- Links a pipette's thin steel piston to the plunger rod above it, and takes the return spring's lift.
- Depths are below the rod's flat end face, at rest. The holder only touches this face; it must part from it when the shaft is unscrewed for cleaning.
- Piston: 1.62 mm thick, 50 mm long, top at depth 47, with a neck 1.4 mm across and 0.8 mm long, 3.2 mm below its top. Seal friction pulls on it with up to 3 N (estimate).
- Return spring: 6 mm outside, 5 mm inside, pushes up at depth 35 with 3.7 to 5.7 N.
- Openings round it: a sleeve narrowing to 4.0 mm at depth 10, a nut of 4.3 mm bore from 27.5 to 32, then the shaft's bore, 7.6 narrowing to 6.8 mm at 71.
- Travel: 12.5 mm down, 0.5 mm up. A fixed part begins at depth 69.
- Steam at 121 °C, vapour. 50,000 a year.

A press fit or glue joint on a 1.62 mm pin would be delicate, so the holder is moulded over the ground piston. PPS-GF40 is stiff and stands steam. It grips 8 mm of pin with at least 1 mm of wall. Plastic fills the neck: 3 N on π × 1.62 × 0.8 = 4.1 mm² is 0.7 MPa.

The holder is 55 mm long. At full travel its foot still stops 1.5 mm above the fixed part.

A 6.4 mm flange takes the spring at depth 35, and stays 1 mm under the nut at the highest setting. The body below tapers from 4.2 mm and keeps the spring centred.

The upper stem tapers from 3.8 to 3.1 mm. That is the mould's draft, and it also helps the stem find its way up through nut and sleeve. At its thin end the spring and friction give (5.7 + 3)/7.5 = 1.2 MPa.

Its top is plain and flat, so nothing has to be undone for cleaning.

The model, in FreeCAD:

```python
"""Piston holder. z runs up from its foot, which is at depth 55 at rest; the constants in _H are heights over the foot of the pipette's handle, at depth 49."""

import math

import FreeCAD as App
import Part
from FreeCAD import Vector

DRAFT = 0.6
PISTON_D, PISTON_L, PISTON_BED, KEY_GROOVE_D, KEY_GROOVE_L = 1.62, 50, 8, 1.4, 0.8  # in its 10 mm stroke the piston sweeps 3 % more than the pipette's 20 µL, as the air cushion stretches
STROKE = 10
PLATE_H = 39
ROD_H = PLATE_H + STROKE
FLANGE_T = 1.5
HOLDER_H = -6
HOLDER_FLANGE_H = 14
HOLDER_D = 3.8
SEAT_FLANGE_D = 6.4


def post(d, start, end):
    """Round boss, d across at the start and narrowing toward the end."""
    length = abs(end - start)
    end_r = d / 2 - length * math.tan(math.radians(DRAFT))
    return Part.makeCone(d / 2, end_r, length, Vector(0, 0, start), Vector(0, 0, end - start))


def make_piston():
    neck = PISTON_L - PISTON_BED / 2
    r = PISTON_D / 2
    piston = Part.makeCylinder(r, PISTON_L - 0.6, Vector(0, 0, 0.3)).multiFuse([
        Part.makeCone(r - 0.2, r, 0.3),
        Part.makeCone(r, r - 0.2, 0.3, Vector(0, 0, PISTON_L - 0.3)),
    ])
    groove = Part.makeCylinder(r, KEY_GROOVE_L, Vector(0, 0, neck)).cut(
        Part.makeCylinder(KEY_GROOVE_D / 2, KEY_GROOVE_L, Vector(0, 0, neck)))
    return piston.cut(groove).removeSplitter()  # keys the holder


flange = HOLDER_FLANGE_H - HOLDER_H
holder = Part.makeCylinder(SEAT_FLANGE_D / 2, FLANGE_T, Vector(0, 0, flange)).multiFuse([
    post(HOLDER_D + 0.4, flange, 0),
    post(HOLDER_D, flange + FLANGE_T, ROD_H - HOLDER_H),
])
holder = holder.cut(make_piston().translated(Vector(0, 0, PISTON_BED - PISTON_L)))

result = holder.removeSplitter()
Part.show(result)
```
